- The part ends the threaded rod of a telescopic strut and carries one pin of a universal joint.
- Datum: the joint centre, on the rod's axis.
- Rod: 6 mm, with its shoulder 12.5 mm from the datum. A spigot of 4.23 mm diameter runs 5.5 mm on towards the datum, with a 2.1 mm cross hole 2.7 mm from the shoulder.
- Joint pin: a 2 × 10 mm hardened dowel through the datum, held in a 5.95 mm block. It turns in this part.
- The opposite fork sweeps a ball of 6 mm radius about the datum. Its gap is 6.05 mm, and this part's arms pass through it.
- Load: 355 N along the rod, push or pull, without bending.
- The connection to the rod must never loosen in use.
- Worn on the body and wiped daily. Quantity: 2,400 a year.

A pure push or pull of 355 N is a light duty. At the pin eyes, the weakest section, the stress stays under 20 MPa, so free-machining 303 stainless will do.

The spigot is pressed into a 4.2 mm bore until the rod's shoulder seats, which fixes the strut's length. A second 2 mm dowel, gripped in a 1.98 mm hole 9.8 mm from the joint centre, secures it. The body is 12 mm in diameter, so this dowel ends 1 mm below the surface on each side.

The blank is turned with a ball end of 6 mm radius, then the ears and gap are milled. The gap is 6.05 mm wide for the block, and its floor lies 6.2 mm from the centre, 0.2 mm clear of the other fork. The ear tips are 5.8 mm wide to pass the opposite gap, and the ears neck to 4.2 mm to allow more bend. The joint dowel runs in 2.03 mm bores.

The part in FreeCAD (millimetres):

```python
"""Rod fork."""

import math
import FreeCAD as App
import Part
from FreeCAD import Vector

FORK_D, FORK_GAP, CROTCH = 12, 6.05, 6.2
EAR_R, NECK_R, NECK_Z = 2.9, 4.5, 3.3
ROD_FORK_H = 12.5
EDGE = 0.3
EAR_LEAD = 0.4
DOWEL_TIGHT = 1.98
DOWEL_FREE = 2.03
SPIGOT_HOLE = 4.2
SPIGOT_PIN = 2.7
SPIGOT_LEAD = 0.2


def lead_in(diameter, mouth, direction, depth, edge=EDGE):
    """A hole whose mouth is chamfered, to be cut from mouth along direction."""
    radius = diameter / 2
    hole = Part.makeCylinder(radius, depth, mouth, direction)
    # the cone starts outside the part, clear of its surface
    sink = Part.makeCone(radius + 2 * edge, radius, 2 * edge, mouth - direction * edge, direction)
    return hole.fuse(sink)


def ear_points():
    """One flank of a fork's ear, in the XZ plane: where tip and neck meet, the neck's centre, and where it leaves the fork."""
    centre = Vector(math.sqrt((EAR_R + NECK_R) ** 2 - NECK_Z**2), 0, NECK_Z)
    return centre * (EAR_R / (EAR_R + NECK_R)), centre, centre + Vector(0, 0, NECK_R)


def ear_waste():
    """What is milled from both flanks of a fork; the joint centre is the origin and the shank points to +z."""
    meet, centre, leave = ear_points()
    waist = centre - Vector(NECK_R, 0, 0)
    meet_l, waist_l, leave_l = [Vector(-p.x, 0, p.z) for p in (meet, waist, leave)]
    corner, corner_l = Vector(leave.x, 0, -FORK_D), Vector(-leave.x, 0, -FORK_D)
    return Part.Face(Part.Wire([
        Part.Arc(leave, waist, meet).toShape(),
        Part.Arc(meet, Vector(0, 0, -EAR_R), meet_l).toShape(),
        Part.Arc(meet_l, waist_l, leave_l).toShape(),
        Part.LineSegment(leave_l, corner_l).toShape(),
        Part.LineSegment(corner_l, corner).toShape(),
        Part.LineSegment(corner, leave).toShape(),
    ]))


def fork_blank(diameter, *shank):
    """A ball-ended turning; shank lists the (radius, z) points of the rest."""
    radius = diameter / 2
    bottom, side = Vector(0, 0, -radius), Vector(radius, 0, 0)
    middle = Vector(radius * math.sqrt(0.5), 0, -radius * math.sqrt(0.5))
    points = [side] + [Vector(x, 0, z) for x, z in shank] + [Vector(0, 0, shank[-1][1]), bottom]
    edges = [Part.Arc(bottom, middle, side).toShape()]
    edges += [Part.LineSegment(a, b).toShape() for a, b in zip(points, points[1:])]
    return Part.Face(Part.Wire(edges))


def make_fork(diameter, shank, pin_hole, crotch=CROTCH):
    """Two necked ears on a turned shank, with their pin along y."""
    blank, waste = fork_blank(diameter, *shank), ear_waste()
    fork = blank.revolve(Vector(0, 0, 0), Vector(0, 0, 1), 360)
    waste.translate(Vector(0, -diameter, 0))
    fork = fork.cut(waste.extrude(Vector(0, 2 * diameter, 0)))

    slot = Part.makeBox(2 * diameter, FORK_GAP, 2 * diameter,
                        Vector(-diameter, -FORK_GAP / 2, crotch - 2 * diameter))
    fork = fork.cut(slot)

    mouth = FORK_GAP / 2 + EDGE
    chamfer = Part.Face(Part.makePolygon([
        Vector(-diameter, -mouth, -EAR_R),
        Vector(-diameter, mouth, -EAR_R),
        Vector(-diameter, 0, mouth - EAR_R),
        Vector(-diameter, -mouth, -EAR_R),
    ]))
    fork = fork.cut(chamfer.extrude(Vector(2 * diameter, 0, 0)))

    for side in (-1, 1):
        fork = fork.cut(lead_in(pin_hole, Vector(0, side * diameter / 2, 0), Vector(0, -side, 0),
                                diameter / 2, EAR_LEAD))
    return fork.removeSplitter()


r = FORK_D / 2
fork = make_fork(FORK_D, [(r, ROD_FORK_H - 2 * EDGE), (r - 2 * EDGE, ROD_FORK_H)], DOWEL_FREE)
fork = fork.cut(lead_in(SPIGOT_HOLE, Vector(0, 0, ROD_FORK_H), Vector(0, 0, -1), ROD_FORK_H, SPIGOT_LEAD))
fork = fork.cut(lead_in(DOWEL_TIGHT, Vector(0, -r, ROD_FORK_H - SPIGOT_PIN), Vector(0, 1, 0), 2 * FORK_D))

result = fork.removeSplitter()
Part.show(result)
```
